This is the thumb piece of a motorcycle's engine stop switch, 100,000 a year, used in rain; it tips 13° to each side of its middle position and must take 100 N from a thumb. Measured from the pivot axis and the piece's right side, it hangs in 3.6 mm holes in two plates, whose inner faces lie 0.7 mm to the right and 18.6 mm to the left, and it fills a housing opening that ends 15.4 mm behind the pivot and 15 mm (right) to 19 mm (left) in front. The opening's right side lies 0.4 mm to the right; its left side curves from 18.5 mm to the left at the front end, through 17.6 mm beside the pivot, to 15.3 mm at the rear end. It carries a 3 mm detent ball, 9.5 mm to the left and 6.9 mm under the pivot, with a spring 2.8 mm in diameter and 10 mm long, and in its right side a sprung contact bridge, 7 × 2.6 mm, centred 8.3 mm in front of the pivot and 3.5 mm below, whose 2.4 mm spring is 3.6 mm long and which presses on studs 0.6 mm to the right. The ball rides over a crest that is rounded to 1.2 mm about a line 9 mm under the pivot and falls at 18° to each side. Two 4.8 mm bosses stop the piece by its underside; seen from its middle position, they are centred 10.6 mm in front of and behind the pivot and 11.2 mm below it.

A stop control should be seen at once, so this is red ABS, moulded in one piece with its pivots. The mould parts through the 3.4 mm stubs, and one slide forms the pocket for the bridge.

Both ends are round about the pivot, so the gap to the housing stays the same as it tips. The top is dished for the thumb and rises to a ridge at the rear. The body is cored from below to about 1.5 mm walls against sink marks, with a rib from stub to stub. Three places stay thicker: the end walls, round outside and straight inside, reach 3.1 to 3.5 mm at the height of the pivot, the top is 2.8 mm thick over the ball's bore, and above the bridge's pocket, which bars the core, the right side is solid, 3.7 mm thick and 4.9 mm at the spring. Sink marks can show there, so the gate belongs at this block, where it can be packed longest, and the first mouldings must be looked at there.

Collars of 5 mm stand just inside the plates and leave 0.3 mm of end play in all. A 100 N push over the middle of the pivot puts about 50 N on each stub: 50 / 9.1 mm² = 5.5 MPa in shear.

The ball runs in a 3.2 mm bore that reaches 0.45 mm past its centre. The bridge's pocket is 7.4 × 3.0 mm, 0.2 mm clear on each side, with the spring's bore behind it.

CAD program (CadQuery, mm):

```python
"""Rocker."""

import cadquery as cq
from math import cos, radians, sin, sqrt, tan

DRAFT = 1
FINE_DRAFT = 0.5
PLAY = 0.2  # on each side of a moulded piece that slides
STUD_PROUD = 0.1
STRIP_T = 0.4
BRIDGE_L = 7
BRIDGE_W = 2.6
PIP_H = 0.4
POCKET_L, POCKET_W, POCKET_DEEP = BRIDGE_L + 2 * PLAY, BRIDGE_W + 2 * PLAY, 2.6
BALL_D, BALL_BORE = 3, 3.2
CONTACT_SPRING = dict(wire=0.3, outer=2.4, active_coils=4, free_length=4.6, fitted_length=3.6)
ROCKER_SPRING = dict(wire=0.5, outer=2.8, active_coils=7, free_length=11.3, fitted_length=10)  # stiffer than the detent spring of the light switch in the same housing, and longer so that a mix-up shows
ROCKER_SEAT = sqrt((BALL_D / 2) ** 2 - (ROCKER_SPRING["outer"] / 2 - ROCKER_SPRING["wire"]) ** 2)  # ball's centre to spring's end
ROCKER_REACH = ROCKER_SEAT + ROCKER_SPRING["fitted_length"]
CONTACT_REACH = PIP_H + STRIP_T + CONTACT_SPRING["fitted_length"]
ROCK = 13
ROCKER_SIDE = [(-18.1, -21), (-17.4, -2), (-14.8, 16)]  # its curved left side
ROCKER_NOSE, ROCKER_TAIL, ROCKER_LOW, ROCKER_WALL = (14.4, 18.8), 14.9, -6.1, 1.5  # end radii (right, left)
ROCKER_TIP, ROCKER_DIP = (5.6, 6.4, 10.8), (6.7, 6.7, 7.6)  # heights of the front end and of the dished thumb hollow (right, middle, left)
ROCKER_TOP = [(7, 8.2), (16, 14)]  # crease and ridge
STUB_D = 3.4
COLLAR_D = 5
STUB_L = 2
STOP_BRIDGE = (-8.3, -3.5)  # in the rocker's side
STOP_FACE = 0.7
CHEEK_X = -18.6
BALL_X, CREST, CREST_R, RAMP = -9.5, 9, 1.2, 18  # detent track
BALL_GUIDE = 0.45  # the bore reaches so far past the ball's centre
TRACK_DRAFT = (BALL_X - CHEEK_X) * tan(radians(FINE_DRAFT))
BALL_ARM = (CREST * cos(radians(RAMP)) - CREST_R + TRACK_DRAFT - BALL_D / 2) / cos(radians(ROCK + RAMP))


def disc(x, y, d):
    return cq.Workplane("XY").moveTo(x, y).circle(d / 2)


def pad(sketch, start, end, taper):
    """Extrudes a sketch on XY along z, from level start to level end; it narrows by taper."""
    solid = sketch.extrude(abs(end - start), taper=taper)
    if end < start:
        solid = solid.mirror("XY")
    return solid.translate((0, 0, start))


def polar(r, angle):
    return r * cos(radians(angle)), r * sin(radians(angle))


def rocker_plan():
    front, middle, rear = ROCKER_SIDE
    return (
        cq.Workplane("XY")
        .moveTo(*rear)
        .threePointArc(middle, front)
        .lineTo(0, front[1])
        .lineTo(0, rear[1])
        .close()
    )


def rocker_body(inset):
    sections = []
    for x, nose, tip, dip in zip((1, -9.5, -20), (ROCKER_NOSE[0], sum(ROCKER_NOSE) / 2, ROCKER_NOSE[1]), ROCKER_TIP, ROCKER_DIP):
        top = [(y, z - 1.2 * inset) for y, z in [(-20, tip), (-3, dip), *ROCKER_TOP]]
        side = (
            cq.Workplane("XY")
            .moveTo(top[0][0], ROCKER_LOW)
            .lineTo(top[3][0], ROCKER_LOW)
            .lineTo(*top[3])
            .lineTo(*top[2])
            .threePointArc(top[1], top[0])
            .close()
        )
        # both ends are round about the pivot
        front, rear = nose - inset, ROCKER_TAIL - inset
        ends = (
            cq.Workplane("XY")
            .moveTo(*polar(rear, -40))
            .threePointArc(polar(rear, 10), polar(rear, 60))
            .lineTo(*polar(front, 120))
            .threePointArc(polar(front, 170), polar(front, 220))
            .close()
        )
        section = cq.Sketch().face(side.val()).face(ends.val(), mode="i")
        if not inset:
            for corner, r in ((ROCKER_TOP[0], 3), ((12, 11), 1.4), ((-nose, tip), 1)):
                section = section.reset().vertices(cq.selectors.NearestToPointSelector(corner)).fillet(r)
            section = section.reset()
        sections.append(section.moved(cq.Location((0, 0, x))))
    return cq.Workplane("YZ").placeSketch(*sections).loft()


y, z = STOP_BRIDGE
cavity = (
    cq.Sketch()
    .polygon([(-1.4, -11.3), (-1.4, 11.8), (-13.6, 11.8), (-15.9, -3), (-16.4, -15), (-1.4, -11.3)])
    .vertices()
    .fillet(0.6)
    .reset()
)
rib = cq.Workplane("XY").moveTo(-20, -0.6).rect(20, 1.2, centered=False)
pocket_wall = (
    cq.Workplane("XY")
    .moveTo(-POCKET_DEEP - 1.1, -15)
    .rect(POCKET_DEEP + 1.1, y + POCKET_L / 2 + 1.1 + 15, centered=False)
)
spring_wall = cq.Workplane("XY").moveTo(0, y).rect(2 * CONTACT_REACH + 0.9, POCKET_W + 1.8)
hollow = (
    rocker_body(ROCKER_WALL)
    .intersect(pad(cq.Workplane("XY").placeSketch(cavity), ROCKER_LOW, 10, DRAFT))
    .cut(pad(disc(BALL_X, 0, BALL_BORE + 2.4), 8, ROCKER_LOW, FINE_DRAFT))
    .cut(pad(rib, 8, -COLLAR_D / 2 - 1, FINE_DRAFT))  # rib from stub to stub
    .cut(pad(pocket_wall, 8, ROCKER_LOW, FINE_DRAFT))
    .cut(pad(spring_wall, 8, ROCKER_LOW, FINE_DRAFT))
)

rocker = (
    pad(rocker_plan(), 0, 14, DRAFT)
    .union(pad(rocker_plan(), 0, -10, DRAFT))
    .intersect(rocker_body(0))
)
rocker = (
    rocker.edges()
    .filter(lambda e: e.Center().z > 1 and e.BoundingBox().xlen < 8)
    .fillet(0.7)
    .cut(hollow)
    .union(pad(disc(BALL_X, 0, BALL_BORE + 2), ROCKER_LOW, -BALL_ARM - BALL_GUIDE, 22))
)
for root, collar, end in ((-1, STOP_FACE - PLAY, STOP_FACE + STUB_L), (-16.5, CHEEK_X + 0.1, CHEEK_X - STUB_L)):
    rocker = rocker.union(
        cq.Workplane("YZ", origin=(root, 0, 0)).circle(COLLAR_D / 2).extrude(collar - root)
    ).union(
        cq.Workplane("YZ", origin=(collar, 0, 0)).circle(STUB_D / 2).extrude(end - collar)
    )
rocker = (
    rocker.cut(pad(disc(BALL_X, 0, BALL_BORE), -BALL_ARM - BALL_GUIDE, ROCKER_REACH - BALL_ARM, FINE_DRAFT))
    .cut(cq.Workplane("YZ", origin=(1, y, z)).rect(POCKET_L, POCKET_W).extrude(-POCKET_DEEP - 1))
    .cut(cq.Workplane("YZ", origin=(0, y, z)).circle(BRIDGE_W / 2).extrude(STOP_FACE - STUD_PROUD - CONTACT_REACH))
)

result = rocker
```
